The robot has a single button for start and stop, and you have the part that the user presses. Wet hands and household cleaner are normal.

Heights are above the circuit board. A small switch stands there, its body 6 x 6 mm and 3.6 mm high. Its stem is round, 3.5 mm thick, and ends at 9.5 mm; it travels 0.25 mm. The cover above has a hole of 14.6 mm, centred on the stem, in a wall between 6.5 and 8.5 mm. The button should stand clearly above that wall, so a thumb finds it without looking. It must always spring back, must not rattle, and must not come out when someone picks at it. It is fitted to the switch before the board goes into the cover from below. We build 50,000 robots a year.

With only 0.25 mm of travel, a button that touches the cover could stick and keep the switch closed. So this one hangs on the stem alone. A sleeve inside it has a 3.2 mm bore that stretches over the 3.5 mm stem and grips without glue or rattle. That needs a rubber, and silicone stands water and cleaner.

The cap is 14 mm across, with 0.3 mm round it in the hole, and its top is at 11 mm, 2.5 mm above the wall. The roof is 1.5 mm thick and rests on the stem's end, so a press goes straight to the switch.

A hidden flange of 17 mm keeps it from being pulled out. The flange sits 0.5 mm below the wall and never touches it in use. The foot stays 1.2 mm above the switch's body, more than the travel. Walls of about 1.3 mm cure evenly when the key is pressed in its mould.

CAD program (CadQuery, mm):

```python
"""Key. Soft cap stretched over the switch's stem; its flange stands clear of the cover and only keeps it from being picked out.
Z is the robot's own height: the top of the circuit board, from which the brief counts, is at Z = 91.5."""

import cadquery as cq

WALL = 2
WELL_Z = 100
KEY_D = 14
KEY_TOP = 102.5
KEY_FLANGE_D = 17
KEY_PLAY = 0.5
SWITCH_H = 9.5
SWITCH_STEM = 3.5
KEY_BOARD_TOP = KEY_TOP - 1.5 - SWITCH_H


r, flange_top, roof = KEY_D / 2, WELL_Z - WALL - KEY_PLAY, KEY_BOARD_TOP + SWITCH_H
foot, stem = flange_top - 1.2, SWITCH_STEM / 2 - 0.15
key = (
    cq.Workplane("XZ")
    .polyline([(0, KEY_TOP), (r - 0.1, KEY_TOP), (r, flange_top), (KEY_FLANGE_D / 2, flange_top), (KEY_FLANGE_D / 2, foot), (r - 1.3, foot),
               (r - 1.4, roof), (stem + 1.3, roof), (stem + 1.2, foot), (stem + 0.3, foot), (stem, foot + 0.3), (stem, roof), (0, roof)])
    .close()
    .revolve(360, (0, 0, 0), (0, 1, 0))
    .faces(">Z")
    .edges("%CIRCLE")
    .fillet(1)
)

result = key
```
